A drone's petrol tank has a second, low port that is opened only to rinse the empty tank or to reach the fuel pickup, and something must close it tightly. The port's neck has a 40 mm outside thread of 2 mm pitch and rises 11 mm from its seat; a flat gasket, 2.4 mm thick, lies on the rim and should be squeezed to 2 mm. On the inboard side, the wall of a recess 50 mm across curves round the neck, up to the level of its rim. Just past it the tank's crown rises another 28 mm, its wall 25.5 mm from the neck's axis. Expect petrol, vibration and a hand in a glove, and plan for 100 a year.

Petrol and a thread that must still turn after months point to acetal, which swells little and slides well on the neck. At 100 a year I turn it from 50 mm bar and mill its flutes with a driven cutter, all in one go; a mould with an unscrewing core would never pay.

The outside is 48 mm, 1 mm clear of the recess's wall. The skirt reaches 10 mm below the rim and so stops 1 mm above the seat. That matters: the cap must land on its gasket and nowhere else. The last millimetre of the skirt is bored 1 mm wider to clear the foot of the neck's thread.

Inside, a 2 mm space holds the squeezed gasket under a 4 mm top. Together they stand 6 mm above the rim. No finger gets in on the inboard side, where the crown is 1.5 mm away, so a hand grips the cap in front, behind and outboard. The top edge is rounded to 2 mm.

A plain flank would give a glove wet with petrol too little hold to tighten the cap on its gasket. So eight flutes run over its full height, cut 1.2 mm deep with an 8 mm cutter; they leave 2.3 mm of wall at the skirt's wider end.

The part in FreeCAD (millimetres):

```python
"""Service cap."""

import math
import FreeCAD as App
import Part
from FreeCAD import Vector

FILLER_D = 40
FUEL_CAP_D = 48
GASKET = 2
CAP_TOP = 4
SKIRT_PLAY = 1  # below its thread the skirt is bored this much wider, to clear the neck
FLUTES = (8, 8, 1.2)  # hold for a wet glove: how many, across, deep


def screw_cap(thread, d, skirt, threaded, edge):
    """z = 0 is the neck's rim."""
    top = GASKET + CAP_TOP
    cap = Part.makeCylinder(d / 2, skirt + top, Vector(0, 0, -skirt))
    rim = [e for e in cap.Edges if abs(e.CenterOfMass.z - top) < 1e-6]
    cap = cap.makeFillet(edge, rim)
    cap = cap.cut(Part.makeCylinder(thread / 2, skirt + GASKET, Vector(0, 0, -skirt)))
    return cap.cut(Part.makeCylinder((thread + SKIRT_PLAY) / 2, skirt - threaded, Vector(0, 0, -skirt)))


def make_service_cap():
    count, across, deep = FLUTES
    cap = screw_cap(FILLER_D, FUEL_CAP_D, skirt=10, threaded=9, edge=2)
    r = (FUEL_CAP_D + across) / 2 - deep
    flutes = []
    for i in range(count):
        a = 2 * math.pi * i / count
        # right through, over the cap's full height
        flutes.append(Part.makeCylinder(across / 2, 40, Vector(r * math.cos(a), r * math.sin(a), -20)))
    return cap.cut(flutes).removeSplitter()


result = make_service_cap()
Part.show(result)
```
